Two of these parts in each fuse carrier connect a blown-fuse lamp to the fuse's end caps, one facing up and one down. Each sits in a pocket 2.84 mm deep front to back and 2.6 mm wide, centred 4.2 mm to the side of the fuse's middle plane. From the pocket's rear wall the fuse's axis lies 6.7 mm further back. Both pockets open upward: the part that faces up rests on the closed end of its U, and the one that faces down on the end of its front arm, 3.9 mm from the closed end. Measured along the fuse from the closed end, the 10.3 mm cap is present from 10.2 to 18.2 mm in both positions. A channel 1.55 mm wide, from 2.85 to 4.4 mm off the middle plane, leads there. The fuse slides in lengthwise and rubs past. A lamp or resistor wire is soldered on, and the current is below 1 mA at 500 V. The yearly need is 600,000.

The current is tiny, so the part is designed as a spring. Tinned phosphor bronze, 0.4 mm thick, springs and solders well, and blanking and forming suits 600,000 a year.

The foot is a U 2.4 mm wide and 2.9 mm over its legs, so it presses into the pocket with 0.06 mm of interference. The leg narrows to 1.3 mm to run in the channel. Its nose touches the cap about 12 mm from the closed end of the U, and the tip turns away so that the cap does not catch it.

The cap pushes the nose back about 0.9 mm. Over a free length of 10.3 mm that gives 3EIδ/L³ = about 1.9 N, and a bending stress near 560 MPa, if the foot is rigid. But the leg is one arm of an open U, and bends the rest of it too. With a lever of 11.5 mm and 1.5 + 2.5 + 3.7/3 = 5.2 mm of foot, the foot adds F × 11.5² × 5.2/EI, with I for its 2.4 mm width, which is about as much give as the leg's own. So about 0.9 N and 280 MPa are to be expected, and 1.9 N and 560 MPa are the upper limit, for a foot that is held stiffly. The strip therefore has to be of spring-hard temper, and lasting contact force is to be tested.

The model, in FreeCAD:

```python
"""Lamp strip. A U-shaped foot, pressed into the carrier, and a sprung leg whose nose bears on a fuse cap

Drawn as the part that faces up: +Z runs along the fuse and +Y back towards it. The origin is in the fuse's
middle plane, 1.8 mm in front of the foot's rear face and 0.2 mm above the closed end of the U.
"""

import math

import FreeCAD as App
import Part
from FreeCAD import Vector

STRIP_T = 0.4
STRIP_R = 0.8
STRIP_EDGE = 3
STRIP_WIDE = 1.3
FOOT_WIDE = 2.4
FOOT_END = 1.5
STRIP = [(0.9, 3.7), (0.9, 0), (-1.6, 0), (-1.6, 2.2), (-3.7, 5.5), (-5.1, 11.8), (-3.5, 13.6)]
FOOT_REAR = STRIP[2][0]


def bent(path, thick, radius):
    """The edge view of a strip that is bent along its middle line."""
    axis = Vector(1, 0, 0)
    points = [Vector(STRIP_EDGE, -x, z) for x, z in path]
    along = [(b - a).normalize() for a, b in zip(points, points[1:])]
    across = [axis.cross(d) for d in along]
    middle = radius + thick / 2
    sides, starts, ends = [], [], []
    for side in (-thick / 2, thick / 2):
        edges = []
        last = points[0] + across[0] * side
        starts.append(last)
        for i, corner in enumerate(points[1:-1]):
            reach = middle * math.tan(along[i].getAngle(along[i + 1]) / 2)
            turn = math.copysign(1, axis.dot(along[i].cross(along[i + 1])))
            tangent = corner - along[i] * reach
            centre = tangent + across[i] * (turn * middle)
            outward = (across[i] + across[i + 1]).normalize()
            a = tangent + across[i] * side
            b = centre + outward * (side - turn * middle)
            c = corner + along[i + 1] * reach + across[i + 1] * side
            edges.append(Part.LineSegment(last, a).toShape())
            edges.append(Part.Arc(a, b, c).toShape())
            last = c
        end = points[-1] + across[-1] * side
        edges.append(Part.LineSegment(last, end).toShape())
        ends.append(end)
        sides.append(edges)
    start_edge = Part.LineSegment(*starts).toShape()
    end_edge = Part.LineSegment(*ends).toShape()
    return Part.Face(Part.Wire([*sides[0], end_edge, *reversed(sides[1]), start_edge]))


foot = bent([*STRIP[:3], (FOOT_REAR, FOOT_END)], STRIP_T, STRIP_R).extrude(Vector(FOOT_WIDE, 0, 0))
# The leg stands on the rear end of the foot
leg = bent([(FOOT_REAR, FOOT_END), *STRIP[3:]], STRIP_T, STRIP_R).extrude(Vector(STRIP_WIDE, 0, 0))

result = foot.fuse(leg).removeSplitter()
Part.show(result)
```
